- Left side of a trolley that runs in a slotted mast and carries a film carriage; 47 kg with its reel. 200 a year.
- Datum: mast front face x = 0, centreline y = 0, mast foot s = 0, trolley at its lowest.
- Bridge plate: side edge y = -41, front face x = 55.
- Mast slot: y = ±50, at x = 147 to 150. A fixed strip covers its middle, to y = ±38. Mast's lower buffer ends at s = 45.
- Carriage back seats at x = 207: M6 at y = -22, s = 75 and 270.
- Guide rollers outside: M10 at x = 122, s = 98 and 300, up to 400 N each.
- Lugs for track rollers, outside at x = 118, s = 60 and 258.
- Limit switches outside: M4 at x = 189, s = 109, 143, 192, 226.
- Cable grommet: 16 mm hole at x = 180, s = 167.5.
- Lift chain passes at x = 35, its outer edge at y = -40.5. It must not slip sideways out of its toothed anchor near s = 190.

The cheek has to reach from inside the mast out to the carriage through the slot, then turn to face it. A plate with one flange does that: it passes between strip and slot edge with 3 mm on each side, its outside at y = -47, and the flange runs inward to y = -9 at x = 207.

I choose 6 mm S235. It fits between the bridge and the slot, gives an M6 six turns, and gives the roller's M10 four, which a nut inside can back up. The inside bend radius is 8 mm.

The chain needs a fence, and the plate supplies it. A tab 80 mm long reaches forward to x = 26, with its inner face 0.5 mm from the chain, so the chain can't climb out of the anchor's teeth.

The plate is 288 mm long. It is laser-cut, bent, drilled for the limit switches, tapped and tumbled to take off sharp edges, then welded into the trolley and powder coated. The switches' four M4 holes lie only 2 mm from the bend, which would pull them out of round if they were cut before it.

CAD program (FreeCAD, mm):

```python
"""Left trolley cheek."""

import math
import FreeCAD as App
import Part
from FreeCAD import Vector

X, Y, Z = Vector(1, 0, 0), Vector(0, 1, 0), Vector(0, 0, 1)
LEAD_GROMMET = (16, 12)
MAST_D = 150
MAST_T = 3
BUFFER = 40
TRACK_X = 97
FOOT_T = 5
CHAIN_X = 35
TROLLEY_S = (FOOT_T + BUFFER, 333)
TROLLEY_X = 55
TROLLEY_Y = 41
TROLLEY_T = 6
ROLLER_X = (TRACK_X + MAST_D - MAST_T) / 2
ROLLER_S = (98, 300)
ANCHOR_S = 190
KEEPER_L = 80
SWITCH_X = 189
SWITCH_S = (85, 250)
SWITCH_SCREWS = (24, 58)
BACK_X = 207
BACK_SCREWS = [(y, s) for y in (-22, 22) for s in (75, 270)]
LEAD_HOLE = (180, sum(SWITCH_S) / 2)


def block(x0, x1, y0, y1, z0, z1):
    return Part.makeBox(x1 - x0, y1 - y0, z1 - z0, Vector(x0, y0, z0))


def pegs(d, length, way, *starts):
    return [Part.makeCylinder(d / 2, length, Vector(*start), way) for start in starts]


def folded(x0, x1, y0, y1, z, thick, radius):
    """The section of a bent sheet that runs along x, then along y."""
    cx, cy = x1 - thick - radius, y0 + thick + radius

    def bend(r):
        k = r * math.sqrt(0.5)
        return Vector(cx, cy - r, z), Vector(cx + k, cy - k, z), Vector(cx + r, cy, z)

    a, b, c = bend(radius + thick)
    d, e, f = bend(radius)
    start, end = Vector(x0, y0, z), Vector(x1, y1, z)
    inner_end, inner_start = Vector(x1 - thick, y1, z), Vector(x0, y0 + thick, z)
    edges = [
        Part.LineSegment(start, a).toShape(),
        Part.Arc(a, b, c).toShape(),
        Part.LineSegment(c, end).toShape(),
        Part.LineSegment(end, inner_end).toShape(),
        Part.LineSegment(inner_end, f).toShape(),
        Part.Arc(f, e, d).toShape(),
        Part.LineSegment(d, inner_start).toShape(),
        Part.LineSegment(inner_start, start).toShape(),
    ]
    return Part.Face(Part.Wire(edges))


outer = TROLLEY_Y + TROLLEY_T
cheek = folded(TROLLEY_X, BACK_X, -outer, -9, TROLLEY_S[0], TROLLEY_T, 8).extrude(Z * (TROLLEY_S[1] - TROLLEY_S[0]))

holes = pegs(10, TROLLEY_T, Y, *[(ROLLER_X, -outer, s) for s in ROLLER_S])
holes += pegs(6, TROLLEY_T, Vector(-1, 0, 0), *[(BACK_X, y, s) for y, s in BACK_SCREWS if y < 0])
holes += pegs(LEAD_GROMMET[0], TROLLEY_T, Y, (LEAD_HOLE[0], -outer, LEAD_HOLE[1]))
holes += pegs(4, TROLLEY_T, Y, *[(SWITCH_X, -outer, s + way * k) for s, way in zip(SWITCH_S, (1, -1)) for k in SWITCH_SCREWS])
cheek = cheek.cut(holes)

keeper = block(CHAIN_X - 9, TROLLEY_X, -outer, -TROLLEY_Y, ANCHOR_S - KEEPER_L / 2, ANCHOR_S + KEEPER_L / 2)  # keeps the chain in the comb
cheek = cheek.fuse(keeper).removeSplitter()

result = cheek
Part.show(result)
```
